Under the deck of a two-armed wafer robot, a foot plate with the lift cylinders hangs on two parallel uprights, 72 mm apart inside. This is the plain one; the other carries a circuit board on its inner face. Heights count from the lower edge, y from the middle.

- Deck above and foot plate below: 207 mm apart. The deck has sunk holes for M6, the plate for M5, all at y = ±36.5 and ±85.
- A guide plate sits on each end face, at y = ±122, with holes for M5 at heights 134.5 and 174.5. A hand leaning on an arm puts 4 N m on each.
- With both lifts jammed, this upright is pulled with 362 N.
- The board opposite is 150 x 56 mm, centred at height 153. A fitter must reach its plugs from outside.
- Four cable clips stand inside on M3 standoffs at height 106, y = ±35.75 and ±57.5; their screws come from outside.
- 1.5 kg or less.
- Build rate: 60 a year.

A flat plate does this job, because everything meets it at an edge or a face. It is milled from 12 mm 6061-T6, 244 x 207 mm, and anodised. It weighs 1.3 kg, where steel would weigh 3.8 kg.

The thickness comes from the threads in the edges: an M6 in 12 mm leaves 3 mm of metal on each side. All edge threads are 18 mm deep.

The hand hole is 180 x 56 mm, as high as the board opposite and 15 mm longer at each end, so the plugs at the board's ends can be reached too. Its corners have a 12 mm radius. It leaves 26 mm above, so the deck threads end 8 mm short of it, and 32 mm at each side. Beside the guide plates' threads, those two strips carry the jammed lifts at 362 / (2 x (32 x 12 - 18 x 5)) = 0.6 MPa.

The four clip screws are countersunk in the outer face, below the hole.

The part in CadQuery (millimetres):

```python
"""Upright. Its origin is the middle of the lower edge; DECK_Z, BLOCK_Z, WINDOW_Z and LOOP_CLIP_Z count from the foot plate's underside, 12 mm lower."""

import cadquery as cq

CLEAR = {2: 2.4, 3: 3.4, 4: 4.5, 5: 5.5, 6: 6.6}
COUNTERSINK = {3: 6.5, 4: 8.96, 5: 10.8, 6: 12.8}  # the highest head does not stand proud
PLATE = 12
DECK_Z = 219
AXIS_Y = 225
UPRIGHT_LENGTH, UPRIGHT_HEIGHT = 244, DECK_Z - PLATE
UPRIGHT_SCREWS_Y = (-85, -36.5, 36.5, 85)
DECK_SCREW = 6
FOOT_SCREW, UPRIGHT_TAPPED = 5, 18  # a larger countersink would break the foot plate's edge
WINDOW, WINDOW_Z = (180, 56), 165  # hand hole in the plain upright, which faces the board's plugs and lamps
BLOCK_HEIGHT = 77
BLOCK_Z = 128
BLOCK_MID = BLOCK_Z + BLOCK_HEIGHT / 2
GUIDE_PLATE_SCREWS_Z = (-20, 20)
LOOP_D = {"harness": 9, "motor": 4.5}  # cable diameters that the clips take
CLIP_EAR = 5
LOOP_CLIPS_Y = {"harness": 158, "motor": 182}
LOOP_CLIP_Z = 118

UPRIGHT_EDGES = (
    (cq.Workplane("XY", origin=(0, 0, UPRIGHT_HEIGHT)), DECK_SCREW),
    (cq.Workplane(cq.Plane((0, 0, 0), xDir=(1, 0, 0), normal=(0, 0, -1))), FOOT_SCREW),
)
UPRIGHT_BACK = cq.Plane((-PLATE / 2, 0, -PLATE), xDir=(0, 1, 0), normal=(-1, 0, 0))

CLIP_SCREWS = [
    (end * (AXIS_Y - LOOP_CLIPS_Y[name] - LOOP_D[name] / 2 - CLIP_EAR), LOOP_CLIP_Z)
    for end in (-1, 1)
    for name in LOOP_D
]

upright = cq.Workplane("XY").box(PLATE, UPRIGHT_LENGTH, UPRIGHT_HEIGHT, centered=(True, True, False))

for edge, size in UPRIGHT_EDGES:
    upright = (
        upright.copyWorkplane(edge)
        .pushPoints([(0, y) for y in UPRIGHT_SCREWS_Y])
        .hole(size, UPRIGHT_TAPPED)
    )

for side in (1, -1):
    end_face = cq.Plane(
        (0, side * UPRIGHT_LENGTH / 2, BLOCK_MID - PLATE), xDir=(0, 0, 1), normal=(0, side, 0)
    )
    upright = (
        upright.copyWorkplane(cq.Workplane(end_face))
        .pushPoints([(z, 0) for z in GUIDE_PLATE_SCREWS_Z])
        .hole(5, UPRIGHT_TAPPED)
    )

window = (
    cq.Workplane("XY")
    .box(PLATE, *WINDOW)
    .edges("|X")
    .fillet(12)
    .translate((0, 0, WINDOW_Z - PLATE))
)
upright = upright.cut(window)

# The outer face: its plane's second axis points down, hence -z.
upright = (
    upright.copyWorkplane(cq.Workplane(UPRIGHT_BACK))
    .pushPoints([(y, -z) for y, z in CLIP_SCREWS])
    .cskHole(CLEAR[3], COUNTERSINK[3], 90)
)

result = upright
```
